Fog made inside a plastic tank must not escape under its lid into the electronics around it. Seal that joint; one per robot, 300 a year.

Datum: the centre of the opening.
- Lid: flat, 206 × 250 mm, corner radius 10 mm.
- Tank opening: 168 × 212 mm, corner radius 20 mm. The moulded rim is 4 mm thick, gives a little, and may dip 0.8 mm.
- Twelve M4 screws at (±93, ±31), (±93, ±92) and (±46, ±115).
- Around each screw a rigid spacer, 9 mm across, holds lid and rim 2.5 mm apart.
- Exposure: hydrogen peroxide or hypochlorous acid fog at almost no pressure, with splashes.
- The lid is opened for repairs and closed again.

The spacers fix the gap at 2.5 mm, and the rim may dip by 0.8. So the material must be thick and soft, not strong. I choose closed-cell EPDM sponge, 4 mm thick. It is squeezed by 37% at the spacers and by up to 17% over the deepest dip, less where the rim gives. Solid rubber would lift the lid or bend the rim between screws, and would leave gaps. Closed cells do not soak up liquid.

The outline follows the lid and the tank's opening, which gives a band 19 mm wide. Each screw hole is 9.6 mm, so it drops over its 9 mm spacer. About 4 mm of foam remains on the inner side of the holes and 5 mm on the outer.

It is laser cut in one piece from sheet. A frame without joints has no corner seams to leak, and it needs no tool. Its holes hold it in place while the lid is lowered.

The part in CadQuery (millimetres):

```python
"""Lid gasket."""

import cadquery as cq

TANK_OPEN = (168, 212, 20)
LID = (206, 250, 10)
GASKET_T = 4
NUT_HEAD = (9, 1)
LID_SCREW_X, LID_SCREW_YS, LID_SCREW_END = 93, (31, 92), (46, 115)
CORNERS = ((1, 1), (-1, 1), (-1, -1), (1, -1))


def four(x, y):
    return [(sx * x, sy * y) for sx, sy in CORNERS]


LID_HOLES = [p for y in LID_SCREW_YS for p in four(LID_SCREW_X, y)] + four(*LID_SCREW_END)


def slab(width, length, radius, thickness):
    """A rectangle (width, length, corner radius) of the given thickness, standing on z = 0."""
    return (
        cq.Workplane("XY")
        .box(width, length, thickness, centered=(True, True, False))
        .edges("|Z")
        .fillet(radius)
    )


LID_R = 10

gasket = (
    slab(*LID[:2], LID_R, GASKET_T)
    .cut(slab(*TANK_OPEN, GASKET_T))
    .faces(">Z")
    .workplane(origin=(0, 0, 0))
    .pushPoints(LID_HOLES)
    .hole(NUT_HEAD[0] + 0.6)
)

result = gasket
```
